We need a widened end for the pole of a batting tee, so that the pole plugs firmly into a rubber base and still comes out by hand. All heights are from the pole's bottom end.

The pole is a PP tube, 31 mm outside and 26.9 mm inside, with a 6.5 mm hole through one wall at 20 mm. Opposite the hole, a rounded guide rail runs along the bore and stands 1.45 mm into it. Another tube, grooved for the rail, slides in the bore nearly to the bottom, so nothing else may stand into it. The next hole, at 72 mm, must stay open.

The rubber socket is 32.8 mm across and 31 mm deep. At 12 mm it has a groove 0.6 mm deep with a 3 mm profile radius. It should grip by 0.3 to 0.8 mm on the diameter.

The tube's own end takes most of the 150 N push; this part sees the pull, the twist and the sideways blows. It is used outdoors. Make 60,000 a year.

The foot must become one with a PP tube, so it is PP too, injection moulded onto the tube's end, where it fuses. The grade is black and UV-stabilised, as plain PP turns brittle in sunlight. Plastic also fills the hole at 20 mm, flush with the bore, and locks the foot against pull and twist.

The plug is 33.5 mm across, which gives 0.7 mm of grip over the socket's depth, with a wall of 1.25 mm over the tube. A bead 0.6 mm high, rounded to the groove's own 3 mm radius, clicks home at 12 mm and rides out again under a firm pull.

Above the socket the foot tapers from 31 to 50 mm, well clear of the next hole. This avoids a hard step where the pole bends. The wall thins to 0.7 mm, then drops over the last 1.5 mm to a 0.2 mm edge. A longer thin skin would be hard to fill.

The model, in FreeCAD:

```python
"""Foot."""

import math

import FreeCAD as App
import Part
from FreeCAD import Vector

BEAD_Z, BEAD_H, BEAD_R = 12, 0.6, 3  # a bead round the foot clicks into a groove of the socket
PLAY = 0.4  # sliding play on the diameter
LOWER_D = 31
HOLE_D = 6.5
FOOT_D, FOOT_L, FLARE_R = 33.5, 31, 100
FLARE_TO, FLARE_WALL, RAMP_L, RAMP_LAND = 50, 0.7, 1.5, 0.2  # the flare ramps down to a fine seam
FOOT_KEY_Z = 20  # it fuses to the tube and fills a hole in it
MIDDLE_D = 26.5
LOWER_BORE = MIDDLE_D + PLAY


def make_lower_tube():
    """The lower tube's end in the foot, as a solid bar with the hole for the foot's key."""
    hole = Part.makeCylinder(HOLE_D / 2, LOWER_D, Vector(0, 0, FOOT_KEY_Z), Vector(-1, 0, 0))
    return Part.makeCylinder(LOWER_D / 2, FLARE_TO).cut(hole)


def foot_body():
    """The foot's outside: plug, bead and flare."""
    ramp_r, ramp_z = LOWER_D / 2 + FLARE_WALL, FLARE_TO - RAMP_L
    lean = math.atan2(FOOT_D / 2 - ramp_r, ramp_z - FOOT_L)
    # the arc is tangent to the plug and to the flare
    center = Vector(FOOT_D / 2 - FLARE_R, 0, FOOT_L - FLARE_R * math.tan(lean / 2))
    start, middle, end = [
        center + Vector(FLARE_R * math.cos(a), 0, FLARE_R * math.sin(a)) for a in (0, lean / 2, lean)
    ]
    arc = Part.Arc(start, middle, end).toShape()
    lines = Part.makePolygon([
        end,
        Vector(ramp_r, 0, ramp_z),
        Vector(LOWER_D / 2 + RAMP_LAND, 0, FLARE_TO),
        Vector(0, 0, FLARE_TO),
        Vector(0, 0, 0),
        Vector(FOOT_D / 2, 0, 0),
        start,
    ])
    outline = Part.Face(Part.Wire([arc] + lines.Edges))
    circle = Part.makeCircle(BEAD_R, Vector(FOOT_D / 2 + BEAD_H - BEAD_R, 0, BEAD_Z), Vector(0, 1, 0))
    bead = Part.Face(Part.Wire([circle])).revolve(Vector(0, 0, 0), Vector(0, 0, 1), 360)
    return outline.revolve(Vector(0, 0, 0), Vector(0, 0, 1), 360).fuse(bead)


bore = Part.makeCylinder(LOWER_BORE / 2, FLARE_TO)

result = foot_body().cut(make_lower_tube()).cut(bore)
Part.show(result)
```
